A gear guard of thin sheet steel stands on the flat top of a welding positioner's housing, and one M5 cap screw has to hold down its wide end. The guard's wall is upright there and curves at 66 mm outside radius about the spindle. The screw's thread lies in a plate under the housing's top, 79 mm from the spindle's axis on the guard's centre line, and its head is 8.5 mm across. The housing's top runs on to 109.5 mm. There is no steady load, only knocks and vibration, with spatter all round. 300 a year are wanted.

One screw and light knocks call for no more than a flat lug, so this is 1.52 mm DC01, laser cut, welded to the guard and coated with it. It lies flat on the housing and needs no fold.

The inner edge is cut to the wall's own 66 mm radius, so it meets the wall without a gap along its 22 mm width and welds cleanly. The 5.5 mm hole is 13 mm out from the wall, which leaves nearly 9 mm between wall and screw head. Another 10 mm lies beyond the hole's centre. The two outer corners are rounded to 6 mm, since hands reach in here.

The part in FreeCAD (millimetres):

```python
"""Guard tab."""

import math

import FreeCAD as App
import Part
from FreeCAD import Vector

CLEARANCE = {3: 3.4, 4: 4.5, 5: 5.5, 6: 6.6, 8: 9, 10: 11}  # holes for metric screws
GUARD_R = 66
GUARD_T = 1.52
TAB_W, TAB_L, TAB_SCREW = 22, 23, 13

radius = GUARD_R
screw = 5

corner = 6
side = TAB_W / 2
end = radius + TAB_L
start = math.sqrt(radius**2 - side**2)  # where the sides meet the guard's circle
bulge = corner * math.sqrt(0.5)

p1 = Vector(start, -side, 0)
p2 = Vector(end - corner, -side, 0)
p3 = Vector(end, -side + corner, 0)
p4 = Vector(end, side - corner, 0)
p5 = Vector(end - corner, side, 0)
p6 = Vector(start, side, 0)

outline = Part.Wire([
    Part.LineSegment(p1, p2).toShape(),
    Part.Arc(p2, Vector(end - corner + bulge, -side + corner - bulge, 0), p3).toShape(),
    Part.LineSegment(p3, p4).toShape(),
    Part.Arc(p4, Vector(end - corner + bulge, side - corner + bulge, 0), p5).toShape(),
    Part.LineSegment(p5, p6).toShape(),
    Part.Arc(p6, Vector(radius, 0, 0), p1).toShape(),
])
tab = Part.Face(outline).extrude(Vector(0, 0, GUARD_T))

hole = Part.makeCylinder(CLEARANCE[screw] / 2, GUARD_T + 2, Vector(radius + TAB_SCREW, 0, -1))

result = tab.cut(hole)
Part.show(result)
```
